Top skin of a folding drone's body, holding the two front arms from above. Datum: the craft's middle, x aft; points with a y also lie at −y.

- Arms: M4 pivots (−222.2, 121.2), M4 lock screws (−246.1, 160.5). Full thrust pushes up with 350 N at each lock; the 290 N that act downward at each pivot are shared with a second plate under the spacers.
- M3 spacers below: (−171, 68), (−249.5, 136.2), (−52, 31), (89.5, 31), (226, 31). Above: (−52, 21), (89.5, 21), standing on the rear arms' 2 mm plate, which lies flat on this one from x = −58 aft.
- M4 through bolts: (−24, 32), (12, 32). M3 screws: (−232, 0), (−15, 0), (3, 0).
- Folded rear arms bring 64 mm wide motor pods to this plate's own height, centred on y = 71.7, from x = −159 to −78.
- Stiff and light; dry outdoor use; low cost.
- 200 a year.

The folded pods draw the outline. Their inner edges lie at y = 39.7, so aft of the arms the plate shrinks to a spine 76 mm wide, which clears them by 1.7 mm. The wings that hold the front arms end at x = −162, 3 mm ahead of the pods. The whole plate is about 503 mm long.

Stiffness decides the material. Phenolic sheet is too soft for arms this long, and carbon too dear, so I take 2 mm 6061. It works as one skin of a sandwich with the plate under the spacers.

It is flat, so the laser cuts the outline and the openings in one go. Two rows of 11 mm slots lighten the spine, and windows lighten the wings between the bolts. The pivot holes are drilled afterwards in a jig, at 4.1 mm for M4, so that the arms' axes have little play. Lock holes are 4.5 mm. Edges are brushed round, then anodised.

The part in build123d (millimetres):

```python
"""Upper deck."""

from math import acos, atan2, cos, degrees, radians, sin, tan
from build123d import *

DECK = 2
CLEAR = {3: 3.4, 4: 4.5}  # clearance holes, by thread
POST_D = 6
SIDES = (-1, 1)
ROTOR_X, ROTOR_Y, ARM_Z = 354.5, 338, 686
ARM_ANGLE = 58.6  # off the centre line, open
ARM_LENGTH = {-1: 254, 1: 312}  # pivot to rotor: front, rear
LOCK_AT = {-1: 46, 1: 74}  # pivot to lock screw
ARM_W = 24
OVERSWING = 1  # degrees past the lock screw's hole, so that only the screw places the open arm
STOP_OUT = ARM_W / 2 + POST_D / 2 + 0.02
STOP_POST = STOP_OUT / sin(radians((ARM_ANGLE - OVERSWING) / 2)), (ARM_ANGLE + OVERSWING) / 2  # radius and angle: one post stops the arm and, folded, its tail
SPINE, SLOT_W, SLOT_Y = 38, 11, 11
SPINE_SLOTS = [(-224, -206), (-196, -168), (-153, -125), (-112, -82), (-72, -40), (28, 80), (99, 182), (200, 218)]
LEG_X = -6
BLOCK_Y = 32
BLOCK_BOLTS = 36
KEY_HOLE = 4.1


def polar(r, angle):
    return r * cos(radians(angle)), r * sin(radians(angle))


def both(*points):
    """Each point and its mirror image across the centre line."""
    return [(x, s * y) for x, y in points for s in SIDES]


def outline(corners, mirrored=False):
    """A face through corners (x, y) or (x, y, radius); mirrored: the corners are its half on +y."""
    if mirrored:
        corners = [*corners, *[(c[0], -c[1], *c[2:]) for c in reversed(corners) if c[1]]]
    turns = []
    for k, corner in enumerate(corners):
        before, here, after = (Vector(c[:2]) for c in (corners[k - 1], corner, corners[(k + 1) % len(corners)]))
        u, v, r = (before - here).normalized(), (after - here).normalized(), sum(corner[2:])
        half = acos(u.dot(v)) / 2
        turns.append([here + u * r / tan(half), here + (u + v).normalized() * r * (1 / sin(half) - 1), here + v * r / tan(half)] if r else [here])
    edges = []
    for turn, following in zip(turns, turns[1:] + turns[:1]):
        edges += [Edge.make_three_point_arc(*turn)] if len(turn) > 1 else []
        edges.append(Edge.make_line(turn[-1], following[0]))
    return Face(Wire(edges))


def window(corners, mirrored=False, pair=False):
    """Cuts an outline from the open sketch; pair: its mirror image too."""
    for s in SIDES if pair else (1,):
        add(outline([(c[0], s * c[1], *c[2:]) for c in corners], mirrored), mode=Mode.SUBTRACT)


def holes(d, points):
    """Cuts circles from the open sketch."""
    with Locations(*points):
        Circle(d / 2, mode=Mode.SUBTRACT)


def slots(spans, rows, width):
    """Cuts slots along x from the open sketch."""
    for start, end in spans:
        with Locations(*[((start + end) / 2, y) for y in rows]):
            SlotOverall(end - start, width, mode=Mode.SUBTRACT)


def arm_frame(end, side):
    """At the pivot of an arm, x along it; end is -1 at the nose."""
    heading = degrees(atan2(side * sin(radians(ARM_ANGLE)), end * cos(radians(ARM_ANGLE))))
    return Pos(end * ROTOR_X, side * ROTOR_Y, ARM_Z) * Rot(0, 0, heading) * Pos(-ARM_LENGTH[end], 0, 0)


def on_arms(end, along, out=0):
    """Where a point of the two open arms of one end lies on the plates."""
    return [tuple((arm_frame(end, s) * Pos(along, -end * s * out, 0)).position)[:2] for s in SIDES]


def stop_posts(end):
    return on_arms(end, *polar(*STOP_POST))


NOSE_POSTS = both((-171, 68)) + stop_posts(-1)
SPINE_POSTS = both((-52, 31), (89.5, 31), (226, 31))
TOP_POSTS = both((-52, 21), (89.5, 21))
CENTRE_BOLTS = both(*[(LEG_X + s * BLOCK_BOLTS / 2, BLOCK_Y) for s in SIDES])
YOKE_BOLTS = [(LEG_X + s * 9, 0) for s in SIDES]
NOSE_BOLT = (-232, 0)


def deck_sketch():
    """The front yoke and the spine, as this plate and the one under the spacers share them."""
    with BuildSketch() as sketch:
        add(outline([(-240, 0, 500), (-249, 98, 230), (-274, 158, 9), (-258, 175, 18), (-238, 181, 3), (-201, 124, 110), (-162, 100, 12), (-162, SPINE, 3),
            (231, SPINE, 4)], True))
        slots(SPINE_SLOTS, (-SLOT_Y, SLOT_Y), SLOT_W)
        holes(CLEAR[3], NOSE_POSTS + SPINE_POSTS)
        holes(CLEAR[4], CENTRE_BOLTS)
        holes(KEY_HOLE, on_arms(-1, 0))
    return sketch.sketch


with BuildPart() as deck:
    with BuildSketch():
        add(deck_sketch())
        window([(-214, SPINE - 3, 2), (-191, SPINE - 3, 2), (-191, 88, 2), (-213, 111, 2)], pair=True)
        window([(-184, SPINE - 3, 2), (-169, SPINE - 3, 2), (-169, 57, 4), (-184, 57, 4)], pair=True)
        holes(CLEAR[3], TOP_POSTS + both((-234, 134), (-168, 82)) + YOKE_BOLTS + [NOSE_BOLT])
        holes(CLEAR[4], on_arms(-1, LOCK_AT[-1]))
    extrude(amount=DECK)

result = deck.part
```
